An upright shaft takes torque from a mitre gear and gives it to a pinion above. Each lifting table has two; 600 a year. Heights from the gears' apex, upward positive:

- Lower bearing, bore 20: -60 to -48. A thrust ring 20 x 28 x 1 lies on it.
- Mitre gear, bore 25: -47 to -16, key 8 x 7 x 28. It is shrunk on lightly, pushes downward in use, and must rest on the thrust ring.
- Upper bearing, bore 25: 34 to 49.
- Lip seal on 25: 51 to 58.
- Pinion, bore 20: 59 to 88, two opposite keys 6 x 6 x 25. A washer with an M6 screw clamps it.
- Torque: 90 N m, short peaks of 145. The pinion's teeth push sideways with 3.2 kN at 76, and with 5.1 kN in the peaks.
- Runs in grease, at up to 100 rpm.

The weakest place is the pinion seat, where two keyways leave 13 mm between their floors. If only that core carried the peak, it would see 145,000 × 16 / (π × 13³) = 336 MPa in shear. 42CrMo4 stands that, and plain carbon steel might not. Bending is no milder there: in the peak the teeth push with 5.1 kN, 15.25 mm above the keyways' lower ends, which would give the same core 5,100 × 15.25 × 32 / (π × 13³) = 361 MPa. Together they make √(361² + 3 × 336²) = 685 MPa, and quenched and tempered 42CrMo4 yields at 750. At the upper bearing, 5.1 kN × 34.5 mm gives 115 MPa on 25.

The shaft is turned from both ends with grinding stock. A 30 shoulder runs from -16 to 34. The mitre gear slides on from below and the bearing from above, each up to that shoulder.

The gear's seat is 25.03, which centres the gear, while the key takes the torque. The seat ends 0.2 above the gear's lower face, so the gear and not the shaft presses on the thrust ring. The pinion seat is slightly under 20 for fitting by hand. It ends 0.5 short of the pinion's top, so the washer clamps the pinion.

The model, in build123d:

```python
"""Output shaft. Its lower end lies on z = 0, 59.5 below the gears' apex. Constants that end in _Z are heights in the whole table, where the apex is at 204."""

from build123d import *

SLIP_PLAY = 0.03  # off the diameter of the pinion seat
K6 = 0.012  # on the diameter of bearing journals
GEAR_PRESS = 0.03  # at most, of the mitre gears, which go on at 150 C: it centres them, and their keys carry the torque
LEAD_IN = 0.5
PITCH = {4: 0.7, 5: 0.8, 6: 1, 8: 1.25}
TAP_DRILL = {4: 3.3, 5: 4.2, 6: 5, 8: 6.8}
KEY_W, WIDE_KEY_W = 6, 8  # DIN 6885, for shafts to 22 and to 30
KEY_IN_SHAFT = {6: 3.5, 8: 4}
JOURNAL_D = 25
CARRIER_Z = 256
SEAT_D, SEAT_Z, HUB_L, SEAT_SHORT = 20, 263, 29, 0.5
SEAT_END = SEAT_Z + HUB_L - SEAT_SHORT
PINION_KEY, KEYWAY_ANGLES = 25, (0, 180)  # two opposite keys share the pinion's torque
PINION_KEY_Z = (SEAT_Z + SEAT_END) / 2
END_TAP = 15
MITRE_FRONT = 16
MITRE_BACK = 47
MITRE_KEY = 28
CASE = 104
CASE_Z = CARRIER_Z - CASE
AXIS_Z = CASE_Z + CASE / 2
UPPER_BEARING_Z = 238
LOWER_BEARING_Z = 144
GEAR_OVERHANG = 0.2
SHAFT_Z, SHAFT_SHOULDER_D = LOWER_BEARING_Z + SEAT_SHORT, 30
TOP = (Align.CENTER, Align.CENTER, Align.MAX)


def chamfered(rows):
    """Rows (diameter, z) or (diameter, z, chamfer) of a closed section, as points (radius, z)."""
    corners, points = [Vector(row[0] / 2, row[1]) for row in rows], []
    for k, row in enumerate(rows):
        if len(row) > 2:
            points += [corners[k] + (corners[(k + step) % len(rows)] - corners[k]).normalized() * row[2] for step in (-1, 1)]
        else:
            points.append(corners[k])
    return [(p.X, p.Y) for p in points]


def half_section(rows):
    """The half section of a turned piece, to revolve about z."""
    with BuildSketch(Plane.XZ, mode=Mode.PRIVATE) as half:
        Polygon(*chamfered(rows), align=None)
    return half.sketch


def drilled_deep(size, tapped):
    """Depth of the tap drill under a blind thread."""
    return tapped + 3 * PITCH[size]


def blind_threads(size, tapped, plane, places):
    """The room of blind tapped holes that go into a plane, to subtract."""
    with BuildPart(plane, mode=Mode.PRIVATE) as holes:
        with Locations(*places):
            Cylinder(size / 2, tapped, align=TOP)
            Cylinder(TAP_DRILL[size] / 2, drilled_deep(size, tapped), align=TOP)
    return holes.part


def shaft_keyway(length, z, d=SEAT_D, wide=KEY_W):
    """The floor of a closed keyway on the +x side of a seat, to extrude outward."""
    with BuildSketch(Plane.YZ.offset(d / 2 - KEY_IN_SHAFT[wide]), mode=Mode.PRIVATE) as floor:
        with Locations((0, z)):
            SlotOverall(length, wide, rotation=90)
    return floor.sketch


SHAFT_L = SEAT_END - SHAFT_Z
GEAR_SEAT_D, GEAR_SEAT_FROM, GEAR_SEAT_TO = JOURNAL_D + GEAR_PRESS, AXIS_Z - MITRE_BACK + GEAR_OVERHANG - SHAFT_Z, AXIS_Z - MITRE_FRONT - SHAFT_Z
SHAFT_LOWER = [(SEAT_D + K6, 0, LEAD_IN), (SEAT_D + K6, GEAR_SEAT_FROM), (GEAR_SEAT_D, GEAR_SEAT_FROM, LEAD_IN), (GEAR_SEAT_D, GEAR_SEAT_TO), (SHAFT_SHOULDER_D, GEAR_SEAT_TO, LEAD_IN)]
SHAFT_UPPER = [(SHAFT_SHOULDER_D, UPPER_BEARING_Z - SHAFT_Z, LEAD_IN), (JOURNAL_D + K6, UPPER_BEARING_Z - SHAFT_Z), (JOURNAL_D + K6, SEAT_Z - SHAFT_Z, 1), (SEAT_D - SLIP_PLAY, SEAT_Z - SHAFT_Z), (SEAT_D - SLIP_PLAY, SHAFT_L, LEAD_IN)]
SHAFT_SECTION = [(0, 0), *SHAFT_LOWER, *SHAFT_UPPER, (0, SHAFT_L)]
MITRE_KEY_Z = AXIS_Z - (MITRE_FRONT + MITRE_BACK) / 2

with BuildPart() as shaft:
    revolve(half_section(SHAFT_SECTION), Axis.Z)
    extrude(shaft_keyway(MITRE_KEY, MITRE_KEY_Z - SHAFT_Z, JOURNAL_D, WIDE_KEY_W), WIDE_KEY_W, mode=Mode.SUBTRACT)
    for angle in KEYWAY_ANGLES:
        extrude(Rot(0, 0, angle) * shaft_keyway(PINION_KEY, PINION_KEY_Z - SHAFT_Z), KEY_W, mode=Mode.SUBTRACT)
    add(blind_threads(6, END_TAP, Plane.XY.offset(SHAFT_L), [(0, 0)]), mode=Mode.SUBTRACT)

result = shaft.part
```
